A stainless locking sleeve turns on the stainless body of a coolant plug, and the two must not gall. Design the bearing between them. Zero is the body's hexagon face; distances run forward.

- Body: journal 20.3 mm in diameter from 0 to 4.0 mm, closed at 4.0 mm by a flange 23.4 mm across that is screwed on afterwards.
- Sleeve: a lip with a 22.1 mm bore, 2.7 mm long. Ahead of the lip the sleeve opens to 24 mm. The lip's inner front edge has a 0.2 mm chamfer.
- Load: the lip is pulled toward the flange with 480 N.
- Motion: 86° each way, by hand, at every coupling.
- It sits outside the coolant but may get drips, from -40 to +80 °C.
- 5,000 a year, with no separate fixing and no press fit.

There are two rubbing pairs here: the lip round the journal, and the lip against the flange. One flanged bush covers both. Phosphor bronze runs against stainless without galling and stands occasional drips. It is turned from tube, with the seat and bore cut in one chucking so that they run true.

The bore is 20.4 mm on the 20.3 mm journal, and the barrel is 22.04 mm in the 22.1 mm lip. That leaves a wall of 0.82 mm and lets the bush float on both sides.

The collar is 1 mm thick and 23.6 mm across, which clears the sleeve's 24 mm bore. The lip bears on it over about 40 mm², so 480 N gives 12 MPa.

Overall length is 3.8 mm in a 4.0 mm space, so tightening the flange cannot clamp it. The hexagon and flange keep it captive. Small chamfers lead it into the lip and onto the journal.

CAD program (CadQuery, mm):

```python
"""Sleeve bush. Its axis is z, which runs forward; the body's hexagon face, the brief's zero, lies at z = 31.5."""

from math import radians, tan
import cadquery as cq

hex_to = 31.5
edge = 0.3
shell_end = 35.5
journal_d = 20.4
end_play = 0.1
lip_bore, collar_d, collar_t = 22.1, 23.6, 1
lead_angle = 20
play = 0.06


def taper(cone_l):
    """What a lead-in of this length takes off a diameter."""
    return 2 * cone_l * tan(radians(lead_angle))


bush_from, bush_to = hex_to + end_play, shell_end - end_play
lip_to = bush_to - collar_t
bush_outside = [
    (lip_bore - play - taper(edge), bush_from), (lip_bore - play, bush_from + edge),
    (lip_bore - play, lip_to), (collar_d, lip_to), (collar_d, bush_to)]
bush_inside = [(journal_d + 2 * edge, bush_from), (journal_d, bush_from + edge), (journal_d, bush_to)]


def half_section(*corners):
    """Draws the half section of a turned piece."""
    return cq.Workplane("XZ").polyline([(d / 2, z) for d, z in corners]).close()


# Floating journal bearing and thrust washer in one, captive between hexagon and flange
bush = half_section(*bush_outside, *reversed(bush_inside)).revolve(360, (0, 0, 0), (0, 1, 0))

result = bush
```
